- Job: carry both arms, the neck and the front and back of the dress of a kiosk figure, and lead cables to arms and head.
- Datum: the bar's middle; it runs left to right.
- Arm flanges: outer faces 140 to each side.
- Spine: 40 wide, touches the front at 15 ahead; its top is 15 up.
- Neck plate: lies at 15 up; M4 threads 7 fore and aft, 38 to each side.
- Dress front: M4 threads at 15 ahead, 58 to each side. Back pillars: M4 threads at 15 behind, 79 to each side.
- Cables enter from below at the middle and 100 to each side, through grommets (hole 16, panel 2). They leave through the ends, and upward at the middle.
- Worst load at one end: 220 N down, acting 48 outside the flange's face, with 35 N m of twist.
- 40 a year.

Arms that reach forward twist this bar as well as bend it, and cables must run inside. A closed square tube answers both: 30 x 30 x 2, S235, sawn to 278 so that it ends 1 short of each flange's face.

Twist gives 35,000 / (2 × 784 × 2) = 11 MPa. Bending at the neck plate's holes, 220 N × 150 over about 1,060 mm³, gives 31 MPa.

Every screw sits inside the tube. Its 4.5 hole is in the wall that it clamps, and an 8 hole in the opposite wall lets the 7 head and the key through. The screw therefore grips one wall and cannot crush the tube.

Three 16 holes underneath take the grommets, which the 2 wall fits. A 20 hole on top leads to the neck. All holes are drilled before welding and coating.

CAD program (CadQuery, mm):

```python
"""Shoulder bar."""

import cadquery as cq

ARMHOLE_Y = 140
CLEAR = {2: 2.4, 3: 3.4, 4: 4.5, 6: 6.6, 8: 9}
GROMMET_HOLE = 16
WELD_SHORT = 1
CABLE_HOLE = 20
BAR_W, BAR_WALL, BAR_R, BAR_ACCESS = 30, 2, 4, 8  # its screws go in through the far wall and clamp the near one
BAR_CABLE_Y = 100
CHEST_SCREW_Y, PILLAR_Y = 58, 79  # the shoulder bar carries the front of the bodice, and on pillars its back
NECK_PLATE_PITCH = (14, 76)

SIDES = (1, -1)
BAR_L = 2 * (ARMHOLE_Y - WELD_SHORT)


def box_section(width, wall, r, length):
    """A square tube along y, rounded inside and out."""
    bore = width - 2 * wall
    inside = cq.Workplane("XY").box(bore, length, bore).edges("|Y").fillet(r - wall)
    return cq.Workplane("XY").box(width, length, width).edges("|Y").fillet(r).cut(inside)


FRONT = cq.Workplane("YZ", origin=(BAR_W / 2, 0, 0))
BACK = cq.Workplane("ZY", origin=(-BAR_W / 2, 0, 0))
TOP = cq.Workplane("XY", origin=(0, 0, BAR_W / 2))
BOTTOM = cq.Workplane("YX", origin=(0, 0, -BAR_W / 2))

SCREW_WAY = (CLEAR[4], BAR_ACCESS, BAR_WALL + 1, BAR_W)

bar = (
    box_section(BAR_W, BAR_WALL, BAR_R, BAR_L)
    # pillar screws
    .copyWorkplane(FRONT)
    .pushPoints([(side * PILLAR_Y, 0) for side in SIDES])
    .cboreHole(*SCREW_WAY)
    # chest screws
    .copyWorkplane(BACK)
    .pushPoints([(0, side * CHEST_SCREW_Y) for side in SIDES])
    .cboreHole(*SCREW_WAY)
    # neck plate screws
    .copyWorkplane(BOTTOM)
    .rarray(NECK_PLATE_PITCH[1], NECK_PLATE_PITCH[0], 2, 2)
    .cboreHole(*SCREW_WAY)
    # cable outlets
    .copyWorkplane(BOTTOM)
    .pushPoints([(y, 0) for y in (BAR_CABLE_Y, 0, -BAR_CABLE_Y)])
    .hole(GROMMET_HOLE, BAR_WALL + 1)
    # neck hole
    .copyWorkplane(TOP)
    .pushPoints([(0, 0)])
    .hole(CABLE_HOLE, BAR_WALL + 1)
)

result = bar
```
